- Keep dust and splashes out between a robot's upper arm casting and its plastic belt cover. The cover comes off for service.
- Datum: the lower joint axis, x to the rear, z up the arm.
- Both rims share this outline: arcs of 52.2 mm radius about (0, 295) and (28, 122), joined in front by a hollow arc of 141.8 mm and behind by a bulging arc of 478.2 mm.
- The casting's rim is 4 mm wide between screw bosses, which are 10.9 mm across at the joint. The cover's rim is 2.5 mm wide, and its face round each sleeve is 12.2 mm across.
- Five steel sleeves of 6 mm pass through, at (-24.3, 247.3), (-11.0, 154.1), (28.0, 76.3), (74.0, 154.9) and (52.5, 283.3). They hold the faces 1 mm apart.
- The screw heads outside are not sealed, so water can follow a screw down to the joint face.
- 300 a year.

The faces are held 1 mm apart, so closed-cell foam 1.5 mm thick is squeezed by a third. That seals an as-moulded rim with little push on the plastic. A steel-rule die cuts the whole ring from sheet, and a sticky back holds it while the cover goes on.

The band is 3.2 mm wide, which keeps it on the 4 mm rim. The cover's narrower rim presses the outer 2.5 mm of it, which is enough against dust and splashes.

Water can run down the screws, so a band passing outside them would let it in. At each sleeve the foam widens into an ear that closes round the inner side of the hole, again 3.2 mm wide. The casting's boss backs 2.3 mm of that, and the last 0.9 mm hangs free. A leak down a screw then ends inside the foam. The holes are 6.3 mm, so the foam slips over the 6 mm sleeves without bunching. The sleeves stand 6.5 mm inside the outline, which leaves over 3 mm of foam on the outer side too.

The model, in CadQuery:

```python
"""Upper arm belt gasket, laid flat: x to the rear, y up the arm (the brief's z), its face on the casting at z = 0."""

import math
import cadquery as cq

UPPER_ARM_LENGTH = 295
J3_XZ = (0, UPPER_ARM_LENGTH)
DRAFT = math.tan(math.radians(1.3))  # of all links, from their middle plane
GASKET_T, GASKET_W = 1.5, 3.2  # free and wide
GASKET_PLAY = 0.3
LIMITER_D = 6
KNEE = (28, 122)  # middle of the cheeks' lower ends
CHEEK_OUTLINE = [(*J3_XZ, 54), -140, (*KNEE, 54), 480]
CHEEK_SEAM = 78
CHEEK_BELT_SCREWS = [(-33, 243), (-16, 155), (28, 68), (78, 155), (58, 285)]  # clear of the drive journal and the motor plate


def meeting(a, p, b, q):
    """The point that lies p from a and q from b, left of the way from a to b."""
    span, way = (b - a).Length, (b - a).normalized()
    along = (p * p - q * q + span * span) / (2 * span)
    return a + way * along + cq.Vector(-way.y, way.x) * math.sqrt(p * p - along * along)


def arcs(circles, inset=0.0):
    """Centre and radius of each arc of an outline, set in by inset; a hollow arc has a negative radius."""
    ring = []
    for k, item in enumerate(circles):
        if isinstance(item, tuple):
            ring.append((cq.Vector(*item[:2]), item[2] - inset))
        else:
            a, b = (circles[k - 1], circles[(k + 1) % len(circles)])[:: 1 if item > 0 else -1]
            ring.append((meeting(cq.Vector(*a[:2]), item - a[2], cq.Vector(*b[:2]), item - b[2]), item - inset))
    return ring


def chain(circles, inset=0.0):
    """The closed outline round a chain of touching circles, set in by inset."""
    ring = arcs(circles, inset)
    touch = [a + (b - a) * (p / (p - q)) for (a, p), (b, q) in zip(ring, ring[1:] + ring[:1])]
    outline = cq.Workplane("XY").moveTo(touch[-1].x, touch[-1].y)
    for k, (centre, r) in enumerate(ring):
        chord = (touch[k] - touch[k - 1]).normalized()
        middle = centre + cq.Vector(chord.y, -chord.x) * r
        outline = outline.threePointArc((middle.x, middle.y), (touch[k].x, touch[k].y))
    return outline.close()


def rim_spots(circles, points, seam):
    """Screw places 6.5 inside an outline: x, z and the way out."""
    ring = arcs(circles, 6.5 + seam * DRAFT)
    spots = []
    for point in points:
        p = cq.Vector(*point)
        centre, r = min(ring, key=lambda arc: abs((p - arc[0]).Length - abs(arc[1])))
        way = (p - centre).normalized()
        inner = centre + way * abs(r)
        out = way * math.copysign(1, r)
        spots.append((round(inner.x, 1), round(inner.y, 1), round(math.degrees(math.atan2(out.y, out.x)))))
    return spots


def gasket(outer, inner, screws, hole):
    """A band with an ear round each screw (x, y, the way out), so that no screw hole leads inside."""
    opening = inner.extrude(GASKET_T)
    ear = hole + 2 * GASKET_W
    for x, y, turn in screws:
        opening = opening.cut(
            cq.Workplane("XY", origin=(x, y, 0))
            .transformed(rotate=(0, 0, turn))
            .center(10, 0)
            .slot2D(20 + ear, ear)
            .extrude(GASKET_T)
        )
    holes = cq.Workplane("XY").pushPoints([(x, y) for x, y, _ in screws]).circle(hole / 2).extrude(GASKET_T)
    return outer.extrude(GASKET_T).cut(opening).cut(holes)


spots = rim_spots(CHEEK_OUTLINE, CHEEK_BELT_SCREWS, CHEEK_SEAM)
outer, inner = (chain(CHEEK_OUTLINE, CHEEK_SEAM * DRAFT + inset) for inset in (0, GASKET_W))

result = gasket(outer, inner, spots, LIMITER_D + GASKET_PLAY)
```
